This part joins a servo motor to its machine and holds stator and front bearing. Depths run back from the flange face.

- Machine: 40 mm square flange, 30 h7 pilot 3 mm high, two M4 socket screws on a 46 mm diagonal, driven from behind.
- Seal 15 x 3, inner face at 0.2. Bearing 19 x 6 from 2.4, behind a 1 mm wave washer.
- Stator: 35 mm across from 13 to 55.8, 33.8 mm from 9.1 and, from 7.9, a ring 32.6 mm outside and 24.6 mm inside. A lug, 3 mm square at its root at 7.9 and tapered 4° a side, 14.3 mm from the axis opposite the leads, reaches forward to 4.5 and sets its angle.
- Rear shield at 63: 34.96 mm spigot, four M3 on a 45 mm circle.
- Lead side: cap screws M2 at 51.9, 8.3 either side; three 1.6 mm wires enter at 57.3 to the stator's posts, the middle one 1.5 aside, away from the earth screw; M2 earth screw at 58.6, 6.6 aside.
- Loads: 96 N at the bearing, 0.95 N m, 30 W of heat; stator held at 120 °C.
- 100,000 a year.

Heat and alignment both favour flange and body in one piece, and the volume pays for a die-casting tool. A380 is cast close to shape, then bored for the bearing and stator, and the pilot is turned true to that bore.

The body is 38 mm square, which leaves 1.5 mm of wall at the flats. The stator seat is 34.94 mm, a grip of 0.06 mm. About half of it remains at 120 °C, when aluminium has outgrown steel by 0.03 mm.

Two corners are hollowed for the M4 heads and their key. The hollows end at 52.4 mm, clear of the M3 holes, which are drilled 7.4 mm deep from the rear. A cast ring-shaped room round the bearing boss avoids a thick lump of metal. Two ribs in it take the stator's lug with just under 0.2 mm of play a side.

The wires enter by a 10 x 4.2 mm window with rounded corners. The earth screw has a boss 1 mm high beside it.

The model, in CadQuery:

```python
"""Frame."""

from math import cos, radians, sin, tan
import cadquery as cq

FLANGE, FLANGE_T, FLANGE_R = 40, 6, 4
PILOT_D, PILOT_H = 30, 3
MOUNT_PCD, MOUNT_HOLE = 46, 4.3
PILOT_RECESS_R, PILOT_RECESS_W, PILOT_RECESS_H = 11.7, 3, 2.2
LEAD_IN = 0.3
CORE_DRAFT = 4
BODY, BODY_R, FRAME_L = 38, 2.5, 63
RELIEF_R, RELIEF_SEAT_R, RELIEF_FLARE = 3.9, 3.6, 4
RELIEF_BLEND_Z, RELIEF_END_Z, RELIEF_END_R = 7.8, 52.4, 1
GROOVE_Y, GROOVE_W, GROOVE_H, GROOVE_SLOPE = 10.2, 2.4, 0.9, 25
GROOVE_START_Z, GROOVE_END_Z = 9, 60
WELL_Z, WELL_R, BORE_DRAFT, FRONT_BOSS_R = 3.5, 16.4, 0.8, 11.8  # cast room round the front bearing
TURNS_D, TURNS_Z = 34, 9  # room for the front end turns
CLOCK_R = 14.3
CLOCK_W = 3
CLOCK_PLAY = 0.15
CLOCK_RIB_T = 1.6
CLOCK_RIB_Z = 7.5
WINDOW_X, WINDOW_Z, WINDOW_W, WINDOW_L, WINDOW_R = 1.5, 57.3, 10, 4.2, 1.5  # way in for the phase wires
STATOR_GRIP = 0.06  # the frame is warmed and shrunk onto the cased stator; half of this is left at 120 C
EARTH_X, EARTH_Z, EARTH_BOSS_D, EARTH_BOSS_H = -6.6, 58.6, 5, 1  # beside the window
TIE_PCD = 45
TIE_THREAD = 6.2
TIE_DRILLED = 7.4
PITCH = {2: 0.4, 3: 0.5}
FRONT_BEARING = (8, 19, 6, 11.5)
FRONT_BEARING_Z = 2.4
SEAT_PLAY = 0.01
WAVE_H = 1
SEAL_D = 15
SEAL_Z = 0.2
PASSAGE_D = 14
STATOR_D = 35
CORE_Z = 13
SHEET_T, LAYERS = 0.5, 72
CORE_L = SHEET_T * LAYERS
RESIN_REAR = 6.8
CAP_Z = 51.9
CAP_SCREW_Y = 8.3


def slope(degrees):
    return tan(radians(degrees))


def polar(radius, degrees):
    return radius * cos(radians(degrees)), radius * sin(radians(degrees))


MOUNT_HOLES = [polar(MOUNT_PCD / 2, a) for a in (45, 225)]
TIE_HOLES = [polar(TIE_PCD / 2, a) for a in range(45, 360, 90)]


def revolved(*points):
    """A closed outline of (radius, z) points, revolved about z."""
    return cq.Workplane("XZ").polyline(points).close().revolve(360, (0, 0, 0), (0, 1, 0))


def corner_relief(z, centre, radius, flare=0):
    """The outline at z of a round-bottomed notch that opens toward the corner between +x and +y."""
    reach = 10
    middle = cq.Vector(*centre, 0)
    ends = [middle + cq.Vector(*polar(radius, a), 0) for a in (180 + flare, 225, 270 - flare)]
    mouth = [
        ends[2] + cq.Vector(*polar(reach, -flare), 0),
        middle + cq.Vector(reach, reach, 0),
        ends[0] + cq.Vector(*polar(reach, 90 + flare), 0),
    ]
    return (
        cq.Workplane("XY", origin=(0, 0, z))
        .moveTo(ends[0].x, ends[0].y)
        .threePointArc((ends[1].x, ends[1].y), (ends[2].x, ends[2].y))
        .polyline([(p.x, p.y) for p in mouth], includeCurrent=True)
        .close()
        .val()
    )


def frame_relief():
    """Room for a mounting screw and its key along one corner of the frame."""
    outlines = [
        corner_relief(z, MOUNT_HOLES[0], radius, RELIEF_FLARE)
        for z, radius in ((FLANGE_T, RELIEF_SEAT_R), (RELIEF_BLEND_Z, RELIEF_R), (FRAME_L, RELIEF_R))
    ]
    relief = cq.Workplane(obj=cq.Solid.makeLoft(outlines, True))
    end_wall = cq.Plane(
        origin=(*MOUNT_HOLES[0], RELIEF_END_Z),
        xDir=(1, -1, 0),
        normal=(-slope(CORE_DRAFT), -slope(CORE_DRAFT), 1),
    )
    relief = relief.cut(cq.Workplane(end_wall).rect(2 * FLANGE, 2 * FLANGE).extrude(30))
    return relief.faces(">Z").edges().fillet(RELIEF_END_R)


def frame_top(z, x=0):
    """A workplane on the frame's top face, z behind the flange face, looking into the frame."""
    return cq.Workplane("XZ", origin=(x, BODY / 2, z))


def frame_window():
    outline = cq.Sketch().rect(WINDOW_W, WINDOW_L).vertices().fillet(WINDOW_R)
    return frame_top(WINDOW_Z, WINDOW_X).placeSketch(outline).extrude(4, taper=CORE_DRAFT)


def frame_shell():
    """The frame's outside, before its bores and holes."""
    shell = cq.Workplane("XY").rect(FLANGE, FLANGE).extrude(FLANGE_T).edges("|Z").fillet(FLANGE_R)
    body = (
        cq.Workplane("XY", origin=(0, 0, FLANGE_T))
        .rect(BODY, BODY)
        .extrude(FRAME_L - FLANGE_T)
        .edges("|Z")
        .fillet(BODY_R)
    )
    shell = shell.union(body)
    relief = frame_relief()
    shell = shell.cut(relief).cut(relief.rotate((0, 0, 0), (0, 0, 1), 180))
    for side in (1, -1):
        wall = cq.Plane(
            origin=(side * BODY / 2, 0, (GROOVE_START_Z + GROOVE_END_Z) / 2),
            xDir=(0, 0, 1),
            normal=(-side, 0, 0),
        )
        grooves = (
            cq.Workplane(wall)
            .pushPoints([(0, GROOVE_Y), (0, -GROOVE_Y)])
            .rect(GROOVE_END_Z - GROOVE_START_Z, GROOVE_W)
            .extrude(GROOVE_H, taper=GROOVE_SLOPE)
        )
        shell = shell.cut(grooves)
    earth_boss = (
        cq.Workplane("ZX", origin=(EARTH_X, BODY / 2, EARTH_Z))
        .circle(EARTH_BOSS_D / 2)
        .extrude(EARTH_BOSS_H, taper=2 * CORE_DRAFT)
    )
    return shell.union(earth_boss)


def frame_well(end):
    """The cast ring-shaped room round the front bearing's boss, as (radius, z) from the boss outward and up the wall to that depth."""
    boss_end = FRONT_BEARING_Z + FRONT_BEARING[2]
    foot = FRONT_BOSS_R + (boss_end - WELL_Z) * slope(CORE_DRAFT)
    return [(FRONT_BOSS_R, boss_end), (foot, WELL_Z), (WELL_R, WELL_Z), (WELL_R + (end - WELL_Z) * slope(BORE_DRAFT), end)]


def frame_ribs():
    """Two ribs across the cast room; the stator's lug between them puts its posts under the window."""
    height = CLOCK_RIB_Z - WELL_Z
    spread = 2 * height * slope(CORE_DRAFT)
    return (
        cq.Workplane("XY", origin=(0, 0, WELL_Z))
        .pushPoints([(side * (CLOCK_W / 2 + CLOCK_PLAY + CLOCK_RIB_T / 2), -CLOCK_R) for side in (1, -1)])
        .rect(CLOCK_RIB_T + spread, WELL_R - FRONT_BOSS_R + 2 + spread)
        .extrude(height, taper=CORE_DRAFT)
    )


def pilot_recess():
    half, lean = PILOT_RECESS_W / 2, PILOT_RECESS_H * slope(2 * CORE_DRAFT)
    floor = PILOT_RECESS_H - PILOT_H
    return [(PILOT_RECESS_R - half, -PILOT_H), (PILOT_RECESS_R - half + lean, floor), (PILOT_RECESS_R + half - lean, floor), (PILOT_RECESS_R + half, -PILOT_H)]


seat, seat_floor, boss_end = (FRONT_BEARING[1] + SEAT_PLAY) / 2, FRONT_BEARING_Z - WAVE_H, FRONT_BEARING_Z + FRONT_BEARING[2]
grip, stator_end = (STATOR_D - STATOR_GRIP) / 2, CORE_Z + CORE_L + RESIN_REAR

pilot = cq.Workplane("XY").circle(PILOT_D / 2).extrude(-PILOT_H).faces("<Z").edges().chamfer(LEAD_IN)
frame = frame_shell().union(pilot).cut(revolved(*pilot_recess()))
# seal seat, bearing seat and stator seat, each with its lead-in and shoulder
frame = frame.cut(revolved(
    (0, -PILOT_H), (SEAL_D / 2 + LEAD_IN, -PILOT_H), (SEAL_D / 2, LEAD_IN - PILOT_H), (SEAL_D / 2, SEAL_Z), (PASSAGE_D / 2, SEAL_Z),
    (PASSAGE_D / 2, seat_floor), (seat, seat_floor), (seat, boss_end - LEAD_IN), (seat + LEAD_IN, boss_end), *frame_well(TURNS_Z),
    (TURNS_D / 2, TURNS_Z), (TURNS_D / 2, CORE_Z), (grip, CORE_Z), (grip, stator_end), (STATOR_D / 2, stator_end + LEAD_IN),
    (STATOR_D / 2, FRAME_L - 2 * LEAD_IN), (STATOR_D / 2 + LEAD_IN, FRAME_L), (0, FRAME_L)))
frame = frame.union(frame_ribs()).cut(frame_window())
frame = frame.cut(cq.Workplane("XY").pushPoints(MOUNT_HOLES).circle(MOUNT_HOLE / 2).extrude(FLANGE_T))
for diameter, depth in ((3, TIE_THREAD), (3 - PITCH[3], TIE_DRILLED)):
    frame = frame.cut(
        cq.Workplane("XY", origin=(0, 0, FRAME_L)).pushPoints(TIE_HOLES).circle(diameter / 2).extrude(-depth)
    )
# M2 through the top wall for the power cap and the earth tag
frame = frame.cut(
    frame_top(CAP_Z)
    .pushPoints([(CAP_SCREW_Y, 0), (-CAP_SCREW_Y, 0), (EARTH_X, EARTH_Z - CAP_Z)])
    .circle(2 / 2)
    .extrude(6, both=True)
)

result = frame
```
